- Carries a small oven's chamber from behind and backs the clamping of its thermoelectric stack.
- Datum: the middle of the heat sink's rear face; this piece lies against that face. The case floor is 67.5 below.
- The sink's base is 200 x 90. Fins 57 high in all and 20 deep run along its whole length and point backward.
- Four M4 screws at x = ±60, heights ±36, pass through to the stack. Under each head, springs 10 across press forward with 800 N.
- A fan stands behind on four M3 posts, 71.5 square.
- Floor screws, M4 from below: x = ±90, 16 behind the face.
- The chamber weighs about 3 kg, centred 50 ahead.
- Warm, dry air. 400 a year.

The spring force goes straight through this plate into the sink's base, so it only squeezes the plate. What bends it is the chamber: 30 N x 50 mm = 1,500 N mm.

Steel 3.04 thick, laser-cut, bent once and zinc plated, is enough and needs no tool. It also holds M3 and M4 threads, so fan posts and floor screws need no nuts.

An opening of 204 x 60 lets the fins through with 1.6 to spare above and below, while the plate still bears on the sink's base along both long edges, where the clamp screws are. At 236 wide, 16 mm is left on each side of the opening. Those two strips are the weakest section: 1,500 / (2 x 16 x 3.04² / 6) = 30 MPa.

The foot is a flange 26 deep, bent backward, away from the chamber. The clamp screws pass through 4.5 holes.

The part in build123d (millimetres):

```python
"""Oven wall.

x runs to the right, y to the back, z up. The brief's datum, the middle of the sink's rear face, is at (0, 163.94, 70).
"""

from build123d import *

SHEET = 1.52
PLATE_T = 3.04
INSET = 1  # underside of the case floor, above z = 0
FLOOR = INSET + SHEET
FAN_HOLES = {80: 71.5, 60: 50}
OVEN_Z = (25, 115)
OVEN_BACK = 100
OVEN_POST_L = 40
SINK_BASE = 6
SINK_L = 200
PELTIER_X = (-60, 60)
PELTIER_T = 4
COLD_BLOCK_T = 7.94
STACK_SCREW_Z = (-36, 36)
OVEN_MID = sum(OVEN_Z) / 2
EXCHANGER_Y = OVEN_BACK + OVEN_POST_L + SINK_BASE
SINK_Y = EXCHANGER_Y + PELTIER_T + COLD_BLOCK_T
OVEN_WALL_SCREW_X = (-90, 90)
RIGHT = (1, 0, 0)
BACK = (0, 1, 0)
UP = (0, 0, 1)
ADD, CUT = Mode.ADD, Mode.SUBTRACT
CLEAR = {2.5: 2.9, 3: 3.4, 4: 4.5, 5: 5.5}


def at(point, way=UP, across=None):
    """The place at point whose z runs along way, and whose x along across."""
    return Plane(origin=point, z_dir=way, x_dir=across or (BACK if abs(way[0]) > 0.99 else RIGHT)).location


def square(side, about=(0, 0), other=None):
    return [(about[0] + u * side / 2, about[1] + v * (other or side) / 2) for u, v in ((-1, -1), (1, -1), (1, 1), (-1, 1))]


def shifted(points, by):
    return [(u + by[0], v + by[1]) for u, v in points]


def on_y(y, points):
    return [(u, y, v) for u, v in points]


def anticlockwise(points):
    return points if sum(a[0] * b[1] - b[0] * a[1] for a, b in zip(points, points[1:] + points[:1])) > 0 else points[::-1]


def outline(points, r=0):
    with BuildSketch() as sketch:
        Polygon(*anticlockwise(list(points)), align=None)
        if r:
            fillet(sketch.vertices(), r)
    return sketch.sketch


def front(y):
    """The plane at y, seen from the front: x, z. It extrudes toward the viewer."""
    return Plane.XZ.offset(-y)


def prism(points, plane, depth, mode=ADD, r=0):
    extrude(plane * outline(points, r), depth, dir=plane.z_dir, mode=mode)


def block(x0, x1, y0, y1, z0, z1, mode=ADD):
    with Locations((min(x0, x1), min(y0, y1), min(z0, z1))):
        Box(abs(x1 - x0), abs(y1 - y0), abs(z1 - z0), align=Align.MIN, mode=mode)


def rods(points, way, d, length, mode=ADD):
    with Locations(*[at(p, way) for p in points]):
        Cylinder(d / 2, length, align=(Align.CENTER, Align.CENTER, Align.MIN), mode=mode)


def holes(points, way, d, depth):
    rods(points, way, d, depth, CUT)


def flange(start, end, inward, up, height, t):
    """A square bend of inside radius t with its flange. start to end is its outside corner."""
    plane = Plane(origin=start, x_dir=inward, z_dir=Vector(inward).cross(Vector(up)))
    with BuildSketch(plane) as section:
        with Locations((2 * t, 2 * t)):
            Circle(2 * t)
            Circle(t, mode=CUT)
        Rectangle(2 * t, 2 * t, align=Align.MIN, mode=Mode.INTERSECT)
        with Locations((0, 2 * t)):
            Rectangle(t, height - 2 * t, align=Align.MIN)
    run = Vector(end) - Vector(start)
    extrude(section.sketch, run.length, dir=run.normalized())


def stack_screws():
    return [(x, z) for x in PELTIER_X for z in STACK_SCREW_Z]


t, y, half = PLATE_T, SINK_Y + SINK_BASE, SINK_L / 2 + 18
with BuildPart() as wall:
    block(-half, half, y, y + t, FLOOR + 2 * t, OVEN_Z[1] + 3)
    flange((-half, y, FLOOR), (half, y, FLOOR), UP, BACK, 26, t)
    prism(square(SINK_L + 4, (0, OVEN_MID), 60), front(y), -t, CUT, r=1.5)
    holes(on_y(y, shifted(stack_screws(), (0, OVEN_MID))), BACK, CLEAR[4], t)
    holes(on_y(y, square(FAN_HOLES[80], (0, OVEN_MID))), BACK, 3, t)
    holes([(x, y + 16, FLOOR) for x in OVEN_WALL_SCREW_X], UP, 4, t)

result = wall.part
```
